1. Job: cover the screws at a seam between two links of a robot arm, and keep dust and splashes out of the gap.
2. Distances run from the flat end face of the next housing, which is 120 mm across. At most seams that face turns against the part, at up to 150°/s. At one seam in three the next piece is a link tube's collar instead, which stands still and whose face is only 118 mm across.
3. The part sits on a neck 116 mm across that begins 0.5 mm from the face.
4. Sixteen sunk screw heads lie round the neck. Their countersinks reach from 2.3 to 11.8 mm.
5. A loose metal ring, 120 mm across, lies on the neck from 12 to 14.5 mm. This part must keep it from sliding toward the face.
6. It may stand up to 1.5 mm proud of the housing.
7. It must come off by hand for service and go back on without adhesive.
8. Indoors, with light grease at the gap. 1,200 a year.

A part that grips, seals and comes off by hand wants to be elastic. EPDM ages well and stands water; the grease at its lip must be silicone, as mineral grease swells it. Compression moulding suits a plain ring at 1,200 a year.

The bore is 114.8 mm on a 116 mm neck. That 1% stretch holds the band without glue. Stretched, its outside grows from 120 to about 121 mm, within the room allowed.

The body covers the neck from 12 mm to 2 mm off the face, which just spans the countersinks. Its far edge shuts the metal ring in.

Toward the turning face the band thins to a lip 0.7 to 1 mm thick. Free, the lip would reach 0.25 mm past the face, so the face bends it back and it bears with a light touch and little drag. The collar's smaller face sets the lip's place. Stretched, the lip is about 117 mm across inside and 119 mm outside, so its whole tip meets the housing's face, and its inner 0.5 mm meets the collar's. Only 0.6 mm further out it would be 118.2 mm across inside, slip round the collar's 118 mm rim and leave that seam open. As the lip bends back it also moves outward, toward that rim, so the seal has to be tested. The outer edges are rounded by 0.5 mm.

CAD program (OpenSCAD, mm):

```openscad
// Large seam band. z = 0 is the end face of the next housing; the neck and the band's body lie at negative z.

$fn = 360;

d = 120;
seam = 12;
BAND_T = 2;
BAND_GRIP = 0.6;  // a band's bore is this much tight all round
// the band's sealing lip, and how far the next piece bends it back
LIP_H = 1.2;
LIP_T = 1;
LIP_PRESS = 0.25;
edge_r = 0.5;  // fillet of the outer edges

r = d / 2;
neck_r = r - BAND_T;

// Points of a fillet about a centre, from angle a to angle b
function arc(centre, radius, a, b, steps = 16) =
    [for (i = [0:steps]) let (t = a + (b - a) * i / steps) centre + radius * [cos(t), sin(t)]];

// Covers the coupling's screws; its greased lip seals on the end of the next housing or collar.
module seam_band_profile() {
    // Stretched by its grip, the lip must still meet a collar's rim, which is 1 mm smaller in radius than a housing
    bore = neck_r - BAND_GRIP;
    root = neck_r + 0.3;
    tip = r - 2.1;
    polygon(concat(
        [[bore, -seam]],
        arc([r - edge_r, -seam + edge_r], edge_r, -90, 0),
        arc([r - edge_r, -LIP_H - edge_r], edge_r, 0, 90),
        [[root, -LIP_H], [tip + LIP_T, LIP_PRESS], [tip, LIP_PRESS], [bore, -LIP_H - 0.8]]
    ));
}

module seam_band() {
    rotate_extrude() seam_band_profile();
}

seam_band();
```
